The water for a window cleaning robot's sprayer sits in one flank of its body. Design the tank above its floor plate. Origin at the body's centre, z from the glass.

- Contents: 30 ml.
- Room: x from -33 out to the shell's waisted side (inner face at about x -56 at y 0; above a ledge at z 40 it stands at x -54.3 and leans in to -51.5 at z 51), y -14 to 64, ceiling at z 51.
- Floor plate: ABS, top at z 24, cut to your outline. A tongue 1.2 mm high stands 1.65 mm in from its edge; where the tank bulges into the shell's opening, the tongue keeps to the line of the main body, 6 mm in. The joint is permanent and watertight.
- A felt wick 3 mm thick covers the floor and must stay down at any angle.
- The shell has an opening beyond x -41.25, y -7.25 to 27.25 at z 37, which widens upward by 0.6° a side. The tank fills it, up to z 52.6, and carries a rubber flap there.
- Flap's stopper: 6 mm hole at (-47.2, -1). Its anchor: 3 mm hole at (-46.7, 21), through 1.5 mm.
- 50,000 a year.

The flap's anchor grips 1.5 mm, so that becomes the wall everywhere, for an even moulding. ABS welds to the ABS floor, which makes a joint with no gasket to age.

The body follows the shell's waist and runs from y -12 to 62, up to z 50.5. Inside, about 15.5 x 71 x 25 mm gives 27.5 ml. The turret that fills the shell's opening adds some 4 ml, and ribs, tongue and felt take about 1 ml. Welding lowers the roof by 0.35 mm over some 1280 mm², which costs another 0.45 ml. That leaves some 30 ml, so 30 ml only just fit, with the tank filled to the brim and nothing to spare.

An energy director runs round the rim, 0.35 mm high and 0.55 mm wide at its root. Ultrasound melts it, and the tank sinks on to its rim while the floor's tongue keeps it in place. The program draws the tank before welding; afterwards all of it lies 0.35 mm lower, with the turret's top at z 52.25 and the flap lower by as much. That misses the z 52.6 asked for, so the turret must be drawn 0.35 mm higher, with TURRET_Z at 52.95.

Three ribs hang from the roof down to z 26.8, or 26.45 once the tank is welded. They then press 0.55 mm into the felt and hold it on the floor when the robot turns over. The walls taper toward the top, so the tank leaves its mould through the open underside.

The part in FreeCAD (millimetres):

```python
"""Tank. The horn bears on the floor, 2 from the ridge; as that melts, the tank sinks on to its rim."""

import FreeCAD as App
import Part
from FreeCAD import Vector
from math import asin, atan2, cos, pi, radians, sin, sqrt, tan

DISC_Y = 75
LOBE_R, WAIST = 66, 58.5
WAIST_R = (WAIST**2 + DISC_Y**2 - LOBE_R**2) / (2 * (LOBE_R - WAIST))
LEDGE_Z = 41
LEDGE_IN = 2
FLANK = 15
WELD_RIDGE, WELD_RIDGE_W = 0.35, 0.55  # energy directors, height and root; welded pieces are drawn standing on them
TURRET_X = -41.5
TURRET_Y0 = -7
TURRET_Y1 = 27
TURRET_Z = 52.6
TANK_X, TANK_Y0, TANK_Y1, TANK_Z, TANK_TOP, TANK_IN, TANK_WALL = -33.8, -12, 62, 24, 50.5, 7.2, 1.5
WICK_T = 3
WICK_RIBS = (0, 25, 50)
FILLER_AT = (-47.2, -1)
FILLER_D = 6
ANCHOR_AT = (-46.7, 21)
ANCHOR_D = 3


def slope(angle):
    return tan(radians(angle))


def tiers(plan, *rows):
    """A ruled loft through the plan, by rows of (inset, z)."""
    return Part.makeLoft([plan(inset).translated(Vector(0, 0, z)) for inset, z in rows], True, True)


def drafted(plan, inset, z0, z1, draft=1.0):
    """The plan carried from z0 up or down to z1, narrowing by the draft."""
    return tiers(plan, (inset, z0), (inset + abs(z1 - z0) * slope(draft), z1))


def arc(x, y, r, a0, a1):
    """An arc about (x, y), from angle a0 to a1."""
    points = [Vector(x + r * cos(a), y + r * sin(a), 0) for a in (a0, (a0 + a1) / 2, a1)]
    return Part.Arc(*points).toShape()


def joined(arcs):
    """A closed wire of the arcs in order, with straight lines across the gaps."""
    edges = []
    for a, b in zip(arcs, arcs[1:] + arcs[:1]):
        edges.append(a)
        end, start = a.valueAt(a.LastParameter), b.valueAt(b.FirstParameter)
        if end.distanceToPoint(start) > 1e-6:
            edges.append(Part.makeLine(end, start))
    return Part.Wire(edges)


def patch(x0, x1, y0, y1, r=0.0):
    if not r:
        return Part.makePolygon([Vector(x0, y0, 0), Vector(x1, y0, 0), Vector(x1, y1, 0),
                                 Vector(x0, y1, 0), Vector(x0, y0, 0)])
    return joined([arc(x1 - r, y0 + r, r, -pi / 2, 0),
                   arc(x1 - r, y1 - r, r, 0, pi / 2),
                   arc(x0 + r, y1 - r, r, pi / 2, pi),
                   arc(x0 + r, y0 + r, r, pi, 3 * pi / 2)])


def rounded_top(solid, r):
    top = max(v.Z for v in solid.Vertexes)
    return solid.makeFillet(r, [e for e in solid.Edges if e.CenterOfMass.z > top - 0.01])


def outline(inset=0.0):
    """The waisted plan of the body."""
    r, turn = LOBE_R - inset, atan2(DISC_Y, WAIST + WAIST_R)
    x, y = r * cos(turn), DISC_Y - r * sin(turn)
    edges = []
    for k in (1, -1):
        edges.append(Part.Arc(Vector(k * x, -k * y, 0), Vector(k * (WAIST - inset), 0, 0), Vector(k * x, k * y, 0)).toShape())
        edges.append(Part.Arc(Vector(k * x, k * y, 0), Vector(0, k * (DISC_Y + r), 0), Vector(-k * x, k * y, 0)).toShape())
    return Part.Wire(edges)


def flank_inset(z):
    return LEDGE_IN + (z - LEDGE_Z) * slope(FLANK)


def turret_plan(inward=0.0):
    """The turret's plan, running out past the flank."""
    more = 0.3 - inward
    return patch(-75 - more, TURRET_X + more, TURRET_Y0 - more, TURRET_Y1 + more, 4 + more)


def tank_plan(inward=0.0):
    """Three straight sides and the waist's curve, with rounded corners."""
    r = 3.5 - inward
    x1, y0, y1 = TANK_X - inward - r, TANK_Y0 + inward + r, TANK_Y1 - inward - r
    waist_x, waist_r = -WAIST - WAIST_R, WAIST_R + TANK_IN + inward
    reach = waist_r + r
    a0, a1 = asin(y0 / reach), asin(y1 / reach)
    return joined([arc(x1, y0, r, -pi / 2, 0),
                   arc(x1, y1, r, 0, pi / 2),
                   arc(waist_x + sqrt(reach**2 - y1**2), y1, r, pi / 2, pi + a1),
                   arc(waist_x, 0, waist_r, a1, a0),
                   arc(waist_x + sqrt(reach**2 - y0**2), y0, r, pi + a0, 3 * pi / 2)])


def tank_body(inward=0.0):
    """The hidden body and the turret that shows through the shell."""
    top = TURRET_Z - inward
    flank = tiers(outline, (2.85 + inward, TANK_Z), (3.05 + inward, 44.5), (flank_inset(TURRET_Z) + 0.1 + inward, top))
    turret = drafted(turret_plan, inward, TANK_Z, top, 0.6).common(rounded_top(flank, 2.2 - inward))
    body = rounded_top(drafted(tank_plan, inward, TANK_Z, TANK_TOP - inward, 1), 2.2 - inward)
    return body.fuse(turret).removeSplitter()


def tank_rim(inward, draft):
    """One flank of the energy director that runs round the tank's rim."""
    z0, z1 = TANK_Z + WELD_RIDGE, TANK_Z
    turret = drafted(turret_plan, inward, z0, z1, draft).common(drafted(outline, 2.85 + inward, z0, z1, draft))
    return drafted(tank_plan, inward, z0, z1, draft).fuse(turret).removeSplitter()


tank = tank_body().cut(tank_body(TANK_WALL))
tank = tank.cut(Part.makeBox(60, 100, 1 + WELD_RIDGE, Vector(-80, -25, TANK_Z - 1)))
rim = tank_rim((TANK_WALL - WELD_RIDGE_W) / 2, 32).cut(tank_rim((TANK_WALL + WELD_RIDGE_W) / 2, -32))
tank = tank.fuse(rim).removeSplitter()
for y in WICK_RIBS:  # they hold the wick down
    rib = drafted(lambda i: patch(TANK_X - 6.5 + i, TANK_X - 1.3 - i, y - 0.5 + i, y + 0.5 - i),
                  0, TANK_Z + WICK_T - 0.2, TANK_TOP - TANK_WALL + 0.2, -0.5)
    tank = tank.fuse(rib).removeSplitter()
for at, d in ((FILLER_AT, FILLER_D), (ANCHOR_AT, ANCHOR_D)):
    tank = tank.cut(Part.makeCylinder(d / 2, TANK_WALL, Vector(*at, TURRET_Z - TANK_WALL)))

result = tank
Part.show(result)
```
